The motor-side half of a reducer's output; 3,000 a year. Heights start at the arm-side face.

- Lower half: meets you at height 32. Six M10 screws enter at radius 51, 11.5° either side of the three middles between cranks; three 1:50 dowels, 10 mm at the tip, at radius 36, tips at 48.
- Three cranks at radius 43: 40 mm bearing cups, backs at 69.05. Their 66.5 mm gears fill 73 to 80; a 24.5 mm pinion enters centrally.
- Two discs orbit by 1.5 mm between 32.5 and 54.5; bores 38 mm, windows follow your shape.
- Balls: thirty-six of 12 mm, 165 mm circle, height 63, pushing inwards and up at 40°. The outer ring's 144 mm rib ends at 56.3.
- Bracket: flat face at 88, 164 mm pilot, 5 mm pin at radius 55.5, 6° anticlockwise from a middle, M10 at 38 kN on a 127 mm circle, extras further in.
- Motor adapter: centres in a 72 mm recess, 4 mm deep, in the same face.

Shock 3,920 Nm, tilting 2,156 Nm.

The gears decide this part. They must lie below a flat face, so each gets a 71.5 mm pocket with its floor at 72, open to the pinion. The pockets reach 157.5 mm across, right beside the ball track, and leave no room for a separate inner ring. The raceway is therefore ground into the carrier.

C45 suits that: it is forged with its posts, machined, and induction hardened 1.5 mm deep on the raceway only. A 3 mm pocket corner leaves 4.8 mm of steel behind the track.

Three posts, 23 mm long, stand between the cranks from radius 27 to 61.5, in one piece with the plate. Their 1 mm root fillets ease the stress there.

The bearing cups stop against a shoulder 2.95 mm thick, all that the pocket floor leaves.

On the bracket face, nine M10 on the 127 mm circle would hold 3,260 Nm at a friction of 0.15. Three more at radius 46 raise that to 4,040, above the shock.

CAD program (CadQuery, mm):

```python
"""Carrier."""

import math
import cadquery as cq

HEIGHT = 88
LEAD = 0.5  # chamfer on bores, spigots and edges
TAP_DRILL = {8: 6.8, 10: 8.5}
DRILL_POINT = 140
THREAD_RUNOUT = 4  # drilled beyond a blind thread
MID_Z = 43.5  # between the two discs
PIN_RING_W = 22  # the grooved land of the case
BALL_D = 12
BALL_CIRCLE = 165
BALL_Z = 8.5
GROOVE_R = 6.2
GROOVE_ARC = 80
CONTACT_ANGLE = 40
LAND_D = 152.4  # low side of the inner raceways
LAND_Z = 2.4
COLLAR_D = 171  # high side of the inner raceways
COLLAR_Z0 = 16.2
COLLAR_Z1 = 19.8
COLLAR_STEP_D = 167.6
COLLAR_STEP = 0.6
COLLAR_ROOT = 1
CRANKS = 3
CRANK_R = 43
LAND_ANGLE = 180 / CRANKS  # posts and hole clusters lie between the cranks
CARRIER_D = 164  # h7 pilot
CARRIER_NECK_D = 143
NECK_ROOT = 1
DISC_ROOM = 23  # between the carrier halves
POCKET_D = 71.5
POCKET_Z = 72  # floor of the cloverleaf
POCKET_CORNER = 3  # leaves a wall of 4.8 behind the raceway, three times its hardened depth
POCKET_EDGE = 0.3
NOSE_D = 64
PILOT_D = 72  # for the motor adapter
PILOT_DEPTH = 4
CENTRE_BORE = 36
CUP_SHOULDER_D = 35  # behind the upper taper bearings
CUP_RELIEF = (41, 1.6)  # diameter and width of the grinding relief under that shoulder
MOUNT_M = 10
MOUNT_CIRCLE = 127
MOUNT_SPOTS = [(MOUNT_CIRCLE / 2, -16), (MOUNT_CIRCLE / 2, 0), (MOUNT_CIRCLE / 2, 16), (46, 0)]  # radius, angle from a land's middle
MOUNT_DEPTH = 14
MOUNT_SINK = 10.8
INDEX_D = 5  # pin hole that clocks the mating part
INDEX_SPOT = (55.5, 306)
INDEX_DEPTH = 8
POST_D = (54, 123)
POST_APEX = 11.25
POST_HALF_ANGLE = 30
POST_CORNER = 6
POST_ROOT = 1
SCREW_M = 10  # class 12.9, at 70 N m with thread locker
SCREW_SPOTS = [(51, -11.5), (51, 11.5)]
SCREW_DEPTH = 20
DOWEL_D = 10  # at the small end
DOWEL_TAPER = 1 / 50
DOWEL_PRESS = 0.012  # as driven home
DOWEL_SPOTS = [(36, 0)]
DOWEL_GRIP = 16  # in the post
DOWEL_DEPTH = 19  # of the post's taper
DOWEL_DRILL = (9.8, 22)  # diameter and depth of the hole that the post's taper runs out into
SHOULDER_RISE = 0.3  # of the crank's upper shoulder over the underside of the outer ring's rib: the crank sinks as its upper bearing is wider (ISO 492: T +0.2)
WASHER_T = 1
TAPER_OD = 40
TAPER_T = 13.25
CUP_PRESS = 0.02  # N6 bores, ground in line through both carrier halves
CRANK_BORE = TAPER_OD - CUP_PRESS
RING_Z1 = MID_Z + PIN_RING_W / 2
POST_Z0, POST_Z1 = MID_Z - DISC_ROOM / 2, MID_Z + DISC_ROOM / 2
SHOULDER_Z1 = RING_Z1 + SHOULDER_RISE
CUP_Z1 = SHOULDER_Z1 + WASHER_T + TAPER_T
DOWEL_TIP_Z = POST_Z0 + DOWEL_GRIP


def polar(radius, angle, centre=(0, 0)):
    return centre[0] + radius * math.cos(math.radians(angle)), centre[1] + radius * math.sin(math.radians(angle))


def on_lands(spots):
    """The same cluster on each of the three lands."""
    return [polar(radius, LAND_ANGLE + 360 * k / CRANKS + angle) for k in range(CRANKS) for radius, angle in spots]


def raised(points, z):
    return [(r, h + z, *arc) for r, h, *arc in points]


CRANK_SPOTS = [polar(CRANK_R, 360 * k / CRANKS) for k in range(CRANKS)]
BALL_CENTRE = (BALL_CIRCLE / 2, BALL_Z)
INNER_GROOVE = polar(GROOVE_R - BALL_D / 2, -CONTACT_ANGLE, BALL_CENTRE)


def turned(points):
    """A piece turned about z from its half section; a third number in a point is the radius of the arc that leads to it."""
    half = cq.Workplane("XZ").moveTo(*points[0][:2])
    for x, z, *arc in points[1:]:
        half = half.radiusArc((x, z), arc[0]) if arc else half.lineTo(x, z)
    return half.close().revolve(360, (0, 0, 0), (0, 1, 0))


def placed(tool, spots, z=0):
    """Copies of a tool at the given spots, raised by z."""
    return cq.Compound.makeCompound([tool.val().moved(cq.Location((x, y, z))) for x, y in spots])


def flipped(tool):
    """The tool turned over, to work upwards from z = 0."""
    return tool.rotate((0, 0, 0), (1, 0, 0), 180)


def blind_hole(d, depth, sink, core=None):
    """A hole down from z = 0 with its chamfer and drill point; with a core, a thread and the tap drill beyond it."""
    end, r = (depth + THREAD_RUNOUT, core / 2) if core else (depth, d / 2)
    mouth = [(0, 0), (sink / 2, 0), (d / 2, (d - sink) / 2), (d / 2, -depth)]
    runout = [(r, -depth), (r, -end)] if core else []
    return turned([*mouth, *runout, (0, -end - r / math.tan(math.radians(DRILL_POINT / 2)))])


def crank_bore(z0, z1, groove_z, groove_d, groove_w, beyond_d):
    """Seat of a taper bearing's cup, with its lead-ins and a groove, above which it goes on with another diameter."""
    r, groove, top, beyond = CRANK_BORE / 2, groove_d / 2, groove_z + groove_w, beyond_d / 2
    return turned([(0, z0), (r + LEAD, z0), (r, z0 + LEAD), (r, groove_z), (groove, groove_z), (groove, top), (beyond, top),
                   (beyond, z1 - LEAD), (beyond + LEAD, z1), (0, z1)])


def dowel_wall(z):
    """A point on the wall of a dowel's taper hole."""
    return (DOWEL_D - DOWEL_PRESS + (DOWEL_TIP_Z - z) * DOWEL_TAPER) / 2, z


def dowel_hole(z0, z1):
    """The part of a dowel's taper hole between two heights, with its lead-in."""
    return turned([(0, z0), (dowel_wall(z0)[0] + LEAD, z0), dowel_wall(z0 + LEAD), dowel_wall(z1), (0, z1)])


def post_corner(radius, angle):
    """Where a post's flank, at an angle from its apex, meets a circle about the axis."""
    along, across = polar(POST_APEX, angle)
    return polar(math.sqrt(radius**2 - across**2) - along, angle, (POST_APEX, 0))


def post():
    """One post, on the x axis."""
    inner, outer = POST_D[0] / 2, POST_D[1] / 2
    return (
        cq.Workplane("XY", origin=(0, 0, POST_Z0))
        .moveTo(*post_corner(inner, -POST_HALF_ANGLE))
        .lineTo(*post_corner(outer, -POST_HALF_ANGLE))
        .threePointArc((outer, 0), post_corner(outer, POST_HALF_ANGLE))
        .lineTo(*post_corner(inner, POST_HALF_ANGLE))
        .threePointArc((inner, 0), post_corner(inner, -POST_HALF_ANGLE))
        .close()
        .extrude(DISC_ROOM)
        .edges("|Z")
        .fillet(POST_CORNER)
    )


def inner_raceway():
    """From the low land over the groove to the collar's edge."""
    return [(LAND_D / 2 - LEAD, LAND_Z), (LAND_D / 2, LAND_Z + LEAD), polar(GROOVE_R, 180, INNER_GROOVE),
            (*polar(GROOVE_R, 180 - GROOVE_ARC, INNER_GROOVE), GROOVE_R), (COLLAR_D / 2, COLLAR_Z0)]


def is_post_root(edge):
    middle = edge.positionAt(0.5)
    return abs(middle.z - POST_Z1) < 1e-4 and bore + 1 < math.hypot(middle.x, middle.y) < POST_D[1] / 2 + 1


r, collar, step, bore = CARRIER_D / 2, COLLAR_D / 2, COLLAR_STEP_D / 2, CENTRE_BORE / 2
lobe, pilot, collar_z = POCKET_D / 2, PILOT_D / 2, RING_Z1 + COLLAR_Z1
neck, land_z, step_z = CARRIER_NECK_D / 2, RING_Z1 + LAND_Z, collar_z + COLLAR_STEP
pocket = turned([(0, POCKET_Z), (lobe - POCKET_CORNER, POCKET_Z), (lobe, POCKET_Z + POCKET_CORNER, -POCKET_CORNER),
                 (lobe, HEIGHT - POCKET_EDGE), (lobe + POCKET_EDGE, HEIGHT), (0, HEIGHT)])
carrier = turned([
    (bore, POST_Z1), (neck, POST_Z1), (neck, land_z - NECK_ROOT), (neck + NECK_ROOT, land_z, NECK_ROOT),
    *raised(inner_raceway(), RING_Z1),  # the upper main bearing's inner raceway
    (collar, collar_z), (step + COLLAR_STEP, collar_z), (step, step_z), (r + COLLAR_ROOT, step_z), (r, step_z + COLLAR_ROOT, COLLAR_ROOT),
    (r, HEIGHT - LEAD), (r - LEAD, HEIGHT), (pilot + POCKET_EDGE, HEIGHT), (pilot, HEIGHT - POCKET_EDGE), (pilot, HEIGHT - PILOT_DEPTH),
    (NOSE_D / 2, HEIGHT - PILOT_DEPTH), (NOSE_D / 2, POCKET_Z), (bore, POCKET_Z)])
for k in range(CRANKS):
    carrier = carrier.union(post().rotate((0, 0, 0), (0, 0, 1), LAND_ANGLE + 360 * k / CRANKS))
carrier = carrier.edges().filter(is_post_root).fillet(POST_ROOT)

carrier = (
    carrier
    .cut(placed(pocket, CRANK_SPOTS))
    .cut(placed(crank_bore(POST_Z1, POCKET_Z, CUP_Z1 - CUP_RELIEF[1], *CUP_RELIEF, CUP_SHOULDER_D), CRANK_SPOTS))
    .cut(placed(blind_hole(MOUNT_M, MOUNT_DEPTH, MOUNT_SINK, TAP_DRILL[MOUNT_M]), on_lands(MOUNT_SPOTS), HEIGHT))
    .cut(placed(blind_hole(INDEX_D, INDEX_DEPTH, INDEX_D + LEAD), [polar(*INDEX_SPOT)], HEIGHT))
    .cut(placed(flipped(blind_hole(SCREW_M, SCREW_DEPTH, SCREW_M + 2 * LEAD, TAP_DRILL[SCREW_M])), on_lands(SCREW_SPOTS), POST_Z0))
    .cut(placed(dowel_hole(POST_Z0, POST_Z0 + DOWEL_DEPTH), on_lands(DOWEL_SPOTS)))
    .cut(placed(flipped(blind_hole(*DOWEL_DRILL, DOWEL_D)), on_lands(DOWEL_SPOTS), POST_Z0))
)

result = carrier
```
